Job: connect a folding boom wing to its hinge and let a spring plunger lock it, open or folded 90 degrees forward. Two go on each wing, above and below; one part number, 200 a year.

Datum is the hinge axis, x outward along the open wing. The wing's steel sleeve has its front face 32 mm behind the axis and runs outward from x = 0 for 165 mm. The fixed boom's sleeve has its face on the same line and runs inward from x = 0. The hinge barrel is 20 mm in diameter and 30 mm long, and turns between fixed plates 33 mm apart. The plunger, with an 8 mm pin, stands on the fixed side 60 mm in front of the axis and engages the upper piece.

A push on the wing makes 186 N m about the hinge. The wing's weight adds about 25 N m of droop. Outdoors, among chemicals.

The plunger stands still, so the plate needs two holes at 60 mm radius, 90 degrees apart: one in front of the axis for the open wing, one outward for the folded wing. They are 8.5 mm for the 8 mm pin, so its spring can push it home.

The push puts 186/0.06 = 3.1 kN on the pin. In 5 mm plate that is 78 MPa of bearing pressure, so S235 will do. Two plates flush with the 30 mm barrel's ends take the droop as a couple and keep 1.5 mm to the fixed plates.

The inner rear corner matters most. Left square it would be 36 mm from the axis, and would strike the fixed sleeve, 32 mm away, as the wing folds. A 26 mm radius clears it and still leaves 89 mm of foot to weld to the wing's sleeve.

The hinge hole is 20.25 mm, for welding to the barrel. The plate is laser-cut and tumbled.

The model, in build123d:

```python
"""Fold quadrant. On the wing sleeve, with a hole for the plunger at each end of the swing."""

from build123d import *

WELD_PLAY = 0.25
BOSS_D = 20
LUG_T = 5
LUG_R = 16
SLEEVE = (30, 70, 2)
FOLD_Y = -47
LOCK_R = 60
LOCK_HOLE = 8.5
Z = Vector(0, 0, 1)


def outline(corners, plane=Plane.XY):
    """A face through corners (u, v) or (u, v, radius)."""
    with BuildSketch(plane) as sketch:
        Polygon(*[c[:2] for c in corners], align=None)
        for u, v, r in (c for c in corners if len(c) == 3):
            fillet(sketch.vertices().sort_by_distance((u, v, 0))[0], r)
    return sketch.sketch


def plate(corners, t, holes=()):
    """A flat piece on z = 0 with holes (x, y, diameter)."""
    with BuildPart() as part:
        extrude(outline(corners), t, dir=Z)
        for x, y, d in holes:
            with Locations((x, y)):
                Hole(d / 2)
    return part.part


FOLD_REACH = -FOLD_Y - SLEEVE[0] / 2

r = LOCK_R + 12
corners = [(r + 27, FOLD_REACH), (-LUG_R, FOLD_REACH, 26), (-LUG_R, -r, 12), (r - 30, -r, 45), (r + 6, -12, 20)]

result = plate(corners, LUG_T, [(0, 0, BOSS_D + WELD_PLAY), (0, -LOCK_R, LOCK_HOLE), (LOCK_R, 0, LOCK_HOLE)])
```
